A vacuum chamber needs a pipe from its back wall to a hose in the cool bay beside it. The pipe serves the gauge and lets air back in through a 2 mm vent hole.

Take the datum on the wall's inside face, at the pipe's axis. The wall is 4 mm stainless steel, with 50 mm of insulation behind it. The hose has a bore of 7 mm and needs 18 mm of straight pipe. The pipe must end 162 mm to the left and 24.5 mm in front of the datum, at the same height and pointing forward.

On the way it passes a sheet 119 to 120 mm to the left. The sheet's window starts 31.5 mm behind the datum, is open to the rear, and reaches from 9 mm above to 33 mm below. A rear cover stands 74.5 mm behind. The chamber runs at up to 150 °C, with water and ethanol vapour. The joint at the wall must be vacuum-tight. The wall's hole will be cut to suit your pipe. 1,200 a year.

The 7 mm hose asks for an 8 mm tube, which stretches it enough to seal under a clamp. With a 1 mm wall the bore is 6 mm, nine times the area of the vent hole, so the pipe does not slow venting.

I take 304 because it welds to the stainless wall and stands the vapour. It also conducts little: 16 x 22 mm² x 130 K over 250 mm is about 0.2 W, so the hose end stays cool.

The tube goes straight out, turns left, and turns forward again. Two square bends of 20 mm radius lie in one plane, so the bender needs no twist between them. The crossing run is 41.5 mm behind the datum. That leaves 6 mm to the window's front edge and 5 mm to its top. The last straight is 46 mm long, ample for the hose and its clamp. The first end sits flush with the wall's inside face for welding.

The part in FreeCAD (millimetres):

```python
"""Gauge pipe."""

import FreeCAD as App
import Part
from FreeCAD import Vector

GAUGE_AT = (-207, 368)
CHAMBER_D = 300
CHAMBER_END = CHAMBER_D + 4.5
GAUGE_PORT = (-45, GAUGE_AT[1])
GAUGE_PIPE_D = 8
PIPE_WALL = 1
PIPE_R = 20
PIPE_Y = 346
PIPE_END_Y = 280


def pipe_run(across):
    """Out of the back wall, across into the bay, and forward to its hose."""
    return [
        Vector(0, 0, 0),
        Vector(0, PIPE_Y - CHAMBER_END, 0),
        Vector(across, PIPE_Y - CHAMBER_END, 0),
        Vector(across, PIPE_END_Y - CHAMBER_END, 0),
    ]


points = pipe_run(GAUGE_AT[0] - GAUGE_PORT[0])
radius = PIPE_R
d = GAUGE_PIPE_D
bore = GAUGE_PIPE_D - 2 * PIPE_WALL

# Straight runs joined by an arc at each square corner
edges = []
start = points[0]
for before, corner, after in zip(points, points[1:], points[2:]):
    arc_start = corner + (before - corner).normalize() * radius
    arc_end = corner + (after - corner).normalize() * radius
    centre = arc_start + arc_end - corner
    arc_mid = centre + (corner - centre).normalize() * radius
    edges.append(Part.LineSegment(start, arc_start).toShape())
    edges.append(Part.Arc(arc_start, arc_mid, arc_end).toShape())
    start = arc_end
edges.append(Part.LineSegment(start, points[-1]).toShape())
run = Part.Wire(edges)


def sweep_circle(r):
    """A solid round bar of radius r along the run."""
    profile = Part.Wire([Part.makeCircle(r, points[0], points[1] - points[0])])
    return run.makePipeShell([profile], True, False)


result = sweep_circle(d / 2).cut(sweep_circle(bore / 2))
Part.show(result)
```
